- Job: back wall of a spin coater's cabinet. It holds the spindle's deck against sideways sway and carries a vacuum manifold, a mains filter and a plate of ports.
- Seen from behind, in mm from the middle and the cabinet's underside.
- Ports: they reach up to 59.8 from the middle, heights 10.5 to 75.9. Their plate, 143 x 83, lies inside, centred at height 44, with M3 nuts at ±66 and heights 8 and 80.
- Manifold and filter: centred 89 left and 89 right, height 144; each has two M3 screws 58 apart.
- Deck: top at 183, with a shelf 1.21 deep reaching 20 in from the rear face. M4 screws 13.5 in, at ±43 and ±129.
- Side walls: inner faces at ±168.8. The machine's right one is removable, by M3 screws 8.5 from the rear at heights 20, 95 and 170.
- Floor pan: rims 17 high inside, ±78 to ±160.
- Unbalance pulls the deck with 4 N at 12,000 rpm.
- 200 a year. The tumbler takes 300.

The deck is pulled from side to side 200 times a second, and a sheet standing across the machine resists that in its stiff direction. I use 1.21 mm mild steel, laser cut and folded on three edges. It is too long for the tumbler, so the edges are brushed by hand. Coating follows once the cabinet is welded.

The top flange is 19.5 mm deep and lies in the deck's shelf with 0.5 mm to spare. Four screws spread over 258 mm tie it down.

The ports get one window of 120 x 70 mm, just clear of their outermost fittings. Their plate overlaps it by 11.5 mm at the sides and 6.5 mm above and below. Beside the window 218 mm of steel remains, so 4 N across it is 4 / (218 x 1.21) = 0.02 MPa; stiffness matters here, not strength.

Both side flanges are 16 mm. One is welded to its wall. The other has three 4.2 mm holes for clinched M3 nuts, so the service wall can be unscrewed from outside.

The model, in build123d:

```python
"""Rear panel."""

from math import cos, radians, sin, tan
from build123d import *

CLEAR = {3: 3.4, 4: 4.5, 5: 5.5, 6: 6.6, 8: 9}
CLINCH_HOLE = {3: 4.2, 4: 5.4}
WIDTH = 340
CABINET_H = 183
REAR = 178
SHEET = 1.21
BEND_R = 1.5
RELIEF = 2
LAP = 16
DECK_FLANGE = 20
INNER = WIDTH / 2 - SHEET
REAR_SCREW_FIRST, REAR_SCREW_PITCH, REAR_SCREW_COUNT = (REAR - 8.5, 20), 75, 3
SIDE_REAR_SCREWS = [(REAR_SCREW_FIRST[0], REAR_SCREW_FIRST[1] + REAR_SCREW_PITCH * i) for i in range(REAR_SCREW_COUNT)]
WINDOW_AT = (0, 44)
WINDOW = (120, 70)
PLATE_SCREWS = [(x, WINDOW_AT[1] + h) for x in (-66, 66) for h in (-36, 36)]
MANIFOLD_AT, FILTER_AT, WALL_SCREWS = (-89, 144), (89, 144), [(-29, 0), (29, 0)]
DECK_SCREW_ROW = (-129, -43, 43, 129)
DECK_SCREW_Y = 164.5
REAR_DECK_SCREWS = [(x, DECK_SCREW_Y) for x in DECK_SCREW_ROW]


def around(centre, offsets):
    return [(centre[0] + u, centre[1] + v) for u, v in offsets]


TO_LEFT = Rot(0, -90, 0)
TO_REAR = Rot(-90, 0, 0)
BELOW = (Align.CENTER, Align.CENTER, Align.MAX)


def spots(points, z=0, turn=Location()):
    return [Pos(x, y, z) * turn for x, y in points]


def bore(places, d, depth):
    """Flat-bottomed holes."""
    with Locations(*places):
        Cylinder(d / 2, depth, align=BELOW, mode=Mode.SUBTRACT)


def setback(angle=90, t=SHEET):
    return (BEND_R + t) * tan(radians(angle / 2))


def flange(face, start, end, leg, angle=90, t=SHEET):
    """A bend and its leg, folded away from the sheet's outer face; the sheet lies left of start to end."""
    a, b = face.from_local_coords(start), face.from_local_coords(end)
    along, outer = (b - a).normalized(), BEND_R + t
    with BuildPart() as fold:
        with BuildSketch(Plane(a - face.z_dir * outer, along.cross(face.z_dir), along)):
            Circle(outer)
            Circle(BEND_R, mode=Mode.SUBTRACT)
            Polygon((0, 0), (0, -2 * outer), (2 * outer * sin(radians(angle)), -2 * outer * cos(radians(angle))), align=None, mode=Mode.INTERSECT)
            with Locations(Rot(0, 0, angle) * Pos(0, -outer)):
                Rectangle(leg - setback(angle, t), t, align=(Align.MIN, Align.MIN))
        extrude(amount=(b - a).length)
    return fold.part


half, bend_h = INNER - setback(), CABINET_H - setback()
with BuildPart() as panel:
    with BuildSketch():
        Rectangle(2 * half, bend_h, align=(Align.CENTER, Align.MIN))
        with Locations(WINDOW_AT):
            RectangleRounded(*WINDOW, 1, mode=Mode.SUBTRACT)
    extrude(amount=-SHEET)
    add(flange(Plane.XY, (half, 0), (half, bend_h - RELIEF), LAP))
    add(flange(Plane.XY, (-half, bend_h - RELIEF), (-half, 0), LAP))
    add(flange(Plane.XY, (half - RELIEF, bend_h), (RELIEF - half, bend_h), DECK_FLANGE - 0.5))
    bore(spots(around(MANIFOLD_AT, WALL_SCREWS) + around(FILTER_AT, WALL_SCREWS) + PLATE_SCREWS), CLEAR[3], SHEET)
    bore([Pos(-INNER, h, y - REAR) * TO_LEFT for y, h in SIDE_REAR_SCREWS], CLINCH_HOLE[3], SHEET)
    bore([Pos(-x, CABINET_H, y - REAR) * TO_REAR for x, y in REAR_DECK_SCREWS], CLEAR[4], SHEET)

result = panel.part
```
